- The holding brake of a servo motor grips a friction disc. This part passes the disc's torque to the shaft and lets the disc float along it.
- Stations run from a shoulder on the shaft, 20 mm across, toward the rear.
- Shaft: 17.97 mm seat, 13 mm long, with a key 5 mm wide and 10 mm long, centred at 5.5 mm; its top is 11 mm from the axis.
- Disc (phenolic): bore from 6.05 to 12.05 mm; 27.3 mm across, with twelve straight grooves 3.55 mm wide out to 30.3 mm. Total slack at the grooves' sides: 0.15 mm.
- Behind the disc, a steel ring that doesn't turn, with a 27 mm bore, starts at 12.55 mm. Stations there can shift by 0.25 mm.
- The disc arrives last, blind, from the rear.
- Torque: 3.6 N m, held at standstill; up to 4500 rpm when released.
- About 100 °C, dry. 20,000 a year.

Twelve splines and a keyway would be slow to cut, but one press stroke forms them all. The hub is therefore sintered steel; only the 18 mm bore is ground.

- **Spline:** 27 mm at the root, 30 mm at the tip, teeth 3.4 mm wide, which gives the 0.15 mm of slack. At 14.25 mm, 3.6 N m is 253 N; spread over twelve flanks it loads the phenolic with about 7 MPa between the rounded edges.
- **Length 11 mm:** the hub is wider than the steel ring's bore, so it stops 1.55 mm short of the ring. The disc still engages by 4.4 mm.
- **Keyway:** 5.05 mm wide, placed under a tooth, so that about 2 mm of metal remains over its corners. The key carries 400 N, some 40 MPa.
- **Lead-ins:** the spline's rear end is bevelled for the blind disc, the bore's front for the shaft.

Retaining compound fills the 0.03 mm in the bore, so the hub can't rattle or creep.

The model, in CadQuery:

```python
"""Brake hub."""

import cadquery as cq

LEAD_IN = 0.5
HUB_SEAT_D = 18
HUB_KEY, HUB_KEYWAY_DEPTH = (5, 10), 3
HUB_L = 11
SPLINES = 12
SPLINE_ROOT_D = 27
SPLINE_TIP_D = 30
SPLINE_W = 3.4


def half_section(*corners):
    """A section to revolve about z, from (diameter, z) corners."""
    return cq.Workplane("XZ").polyline([(d / 2, z) for d, z in corners]).close()


def spline(play=0):
    """The straight-sided spline between hub and friction disc."""
    tip = cq.Workplane("XY").circle(SPLINE_TIP_D / 2 + play).extrude(HUB_L)
    root = cq.Workplane("XY").circle(SPLINE_ROOT_D / 2 + play).extrude(HUB_L)
    return (
        cq.Workplane("XY")
        .polarArray(SPLINE_ROOT_D / 2, 90, 360, SPLINES)
        .rect(SPLINE_TIP_D - SPLINE_ROOT_D + 2, SPLINE_W + play)
        .extrude(HUB_L)
        .intersect(tip)
        .union(root)
        .edges("|Z")
        .filter(lambda e: abs(e.Center().y) > 0.01 and abs(e.Center().x) > 0.01)
        .fillet(0.4)
    )


def hub_hole(bore):
    keyway = (
        cq.Workplane("XY")
        .center(0, HUB_SEAT_D / 2)
        .rect(HUB_KEY[0] + 0.05, 2 * (HUB_KEY[0] - HUB_KEYWAY_DEPTH + 0.3))
        .extrude(HUB_L)
        .edges("|Z")
        .fillet(0.25)
    )
    return cq.Workplane("XY").circle(bore / 2).extrude(HUB_L).union(keyway)


bore = HUB_SEAT_D

hub = spline().cut(hub_hole(bore))

# lead-ins for the friction disc and for the shaft
hub = hub.cut(
    half_section(
        (SPLINE_TIP_D - 2, HUB_L),
        (SPLINE_TIP_D - 0.5, HUB_L - LEAD_IN),
        (SPLINE_TIP_D + 2, HUB_L - LEAD_IN),
        (SPLINE_TIP_D + 2, HUB_L),
    ).revolve(360, (0, 0, 0), (0, 1, 0))
)
hub = hub.cut(
    half_section(
        (0, 0), (HUB_SEAT_D + 1.2, 0), (HUB_SEAT_D + 0.2, 0.4), (0, 0.4)
    ).revolve(360, (0, 0, 0), (0, 1, 0))
)

result = hub
```
